The arm carries a motor tower and lid over a cooking pan and hides the cables. Datum is the hinge axis, with forward toward the tower.

The tower's axis lies 228 mm forward. Its housing, 52 mm in radius, has an opening for an arm 62 mm wide, whose top edge is 62.7 mm above the datum; the motor inside has a 21 mm radius. A 4 mm head plate and a 4 mm floor plate, both 59 mm wide, fit inside the arm with their undersides at 47 mm. The floor plate starts 50 mm forward and runs back past the hinge; over the post, from 30 mm forward, it narrows to 30.5 mm and meets a 4 mm upright hinge plate, which is welded under the arm's top. A 1 mm cover, screwed on under both plates, closes the underside between tower and post.

Below the arm's rear is a post of 30 mm radius about the hinge. A 10 mm lifting bar crosses 78 mm forward, 56.5 mm up. Its knob is 310 mm forward and 210 mm to one side, and takes 100 N upward. The arm is in full view, above steam, and is wiped daily. Build rate: 2,000 a year.

A light, closed-looking arm that is easy to wipe suits a folded channel with its open side down. It is 1.5 mm 304, laser cut and folded, 62 mm wide outside and 59 mm inside, so both plates fit between its sides.

The top rises 5 degrees toward the hinge. The sides are 15 mm deep at the tower, where the housing's opening limits them, and about 40 mm at the rear, where the moment is greatest. The rear sides end 38 mm above the hinge axis, 8 mm clear of the post's round top. The front edge stops 17 mm short of the motor.

The sides lose most metal at the holes for the lifting bar. There 100 N × 232 mm = 23 N m gives about 74 MPa in bending. The knob's place to one side adds 100 N × 210 mm = 21 N m of twist. The sides take it as a pair of forces, 21 N m / 60.5 mm = 347 N, one up and one down, over the 28 mm from the bar to the floor plate. That is at most 9.7 N m in each side, or about 67 MPa more: some 140 MPa in all, under the 205 MPa yield of 304. From there back, the welded floor plate and the hinge plate close the channel into a box that resists twist.

The top sheet is rolled down at the tail to a 27 mm radius and TIG welded to the sides. That leaves no open end to collect grease. The rolled part is 59 mm wide and fills the space between the sides. At 56 mm, the width of the flat between the folds, a 1.5 mm slit would stay open on each side, too wide to weld cleanly in 1.5 mm sheet. The blank has no room for both this width and the sides' full height, so each side is cut 1.5 mm low for the first 11 mm behind its fold. This small notch is filled with weld and dressed flush, and is drawn filled.

CAD program (FreeCAD, mm):

```python
"""Arm. A channel whose web runs on round the tail; the tail's edges are TIG welded to the sides.

x runs rearward from the tower's axis and z up from the bench; the hinge axis lies at x = 228, z = 277.
"""

import math
import FreeCAD as App
import Part
from FreeCAD import Vector

REACH = 228
CHEEK_R = 30
POST_W = 62
ARM_T, ARM_FRONT, ARM_LOW, ARM_STEP, ARM_HEEL, ARM_TOP, ARM_RISE, TAIL_R = 1.5, 38, 323, 196, 315, 338, 5, 27
ARM_IN = POST_W / 2 - ARM_T
ARM_REAR = REACH + CHEEK_R + ARM_T
LEVER_D = 10
LEVER_X = 150
LEVER_Z = 333.5


def arm_top(x):
    return ARM_TOP + (x - ARM_FRONT) * math.tan(math.radians(ARM_RISE))


def outline(*corners):
    """A polygon; a corner (x, y, r) is rounded."""
    points = [Vector(c[0], c[1], 0) for c in corners]
    bends = []
    for i, (p, c) in enumerate(zip(points, corners)):
        r = c[2] if len(c) > 2 else 0
        if r:
            back = (points[i - 1] - p).normalize()
            ahead = (points[(i + 1) % len(points)] - p).normalize()
            angle = back.getAngle(ahead) / 2
            middle = p + (back + ahead).normalize() * (r / math.sin(angle) - r)
            bends.append((p + back * (r / math.tan(angle)), middle, p + ahead * (r / math.tan(angle))))
        else:
            bends.append((p,))
    edges = []
    for i, bend in enumerate(bends):
        edges.append(Part.LineSegment(bends[i - 1][-1], bend[0]).toShape())
        if len(bend) > 1:
            edges.append(Part.Arc(*bend).toShape())
    return Part.Face(Part.Wire(edges))


def strip(path, t, r):
    """The section of a sheet that lies t to the left of path; its bends have the inside radius r, or a corner's own."""
    points = [Vector(p[0], p[1], 0) for p in path]
    ways = [(b - a).normalize() for a, b in zip(points, points[1:])]
    near, far = [], []
    for p, given, before, after in zip(points, path, [ways[0], *ways], [*ways, ways[-1]]):
        turn, inside = before.cross(after).z, given[2] if len(given) > 2 else r
        way = before + after
        q = p + Vector(-way.y, way.x, 0) * (t / (1 + before.dot(after)))
        radii = (0, 0) if abs(turn) < 1e-6 else (inside + t, inside) if turn > 0 else (inside, inside + t)
        near.append((p.x, p.y, radii[0]))
        far.append((q.x, q.y, radii[1]))
    return outline(*near, *reversed(far))


def across(section, y, width):
    """The section, stood up in the xz plane, extruded from y over width."""
    upright = App.Placement(Vector(0, y, 0), App.Rotation(Vector(1, 0, 0), 90))
    return section.transformed(upright.toMatrix()).extrude(Vector(0, width, 0))


half, outer, rise = POST_W / 2, 2 * ARM_T, math.radians(ARM_RISE)
corner = (ARM_REAR, arm_top(ARM_REAR))
length = (ARM_REAR - ARM_FRONT) / math.cos(rise) - TAIL_R * math.tan(math.pi / 4 + rise / 2) - 2
fold_end = (ARM_FRONT + length * math.cos(rise), ARM_TOP + length * math.sin(rise))
along = Vector(math.cos(rise), 0, math.sin(rise))
web = App.Placement(
    Vector(ARM_FRONT, 0, ARM_TOP),
    App.Rotation(Vector(0, 1, 0), Vector(-math.sin(rise), 0, math.cos(rise)), along, "ZXY"),
)

side = outline((ARM_FRONT, ARM_TOP), (ARM_FRONT + (ARM_TOP - ARM_LOW) * math.tan(rise), ARM_LOW), (ARM_STEP, ARM_LOW), (ARM_STEP, ARM_HEEL, 2), (ARM_REAR, ARM_HEEL), (*corner, TAIL_R))
# room for the folds; the notch behind them is drawn filled with weld
room = Part.makeBox(2 * POST_W, 2 * outer, 2 * length, Vector(-POST_W, -outer, -length)).transformed(web.toMatrix())
left = across(side, ARM_IN, ARM_T).cut(room)
right = across(side, -half, ARM_T).cut(room)

channel = strip([(half, -outer - 1), (half, 0), (-half, 0), (-half, -outer - 1)], ARM_T, ARM_T)
folds = channel.transformed(web.toMatrix()).extrude(along * length)

# the tail fills the space between the sides
tail = across(strip([(ARM_REAR, ARM_HEEL), (*corner, TAIL_R - ARM_T), fold_end], ARM_T, ARM_T), -ARM_IN, 2 * ARM_IN)

arm = folds.multiFuse([left, right, tail]).removeSplitter()
lever_hole = Part.makeCylinder((LEVER_D + 0.2) / 2, 2 * POST_W, Vector(LEVER_X, -POST_W, LEVER_Z), Vector(0, 1, 0))

result = arm.cut(lever_hole)
Part.show(result)
```
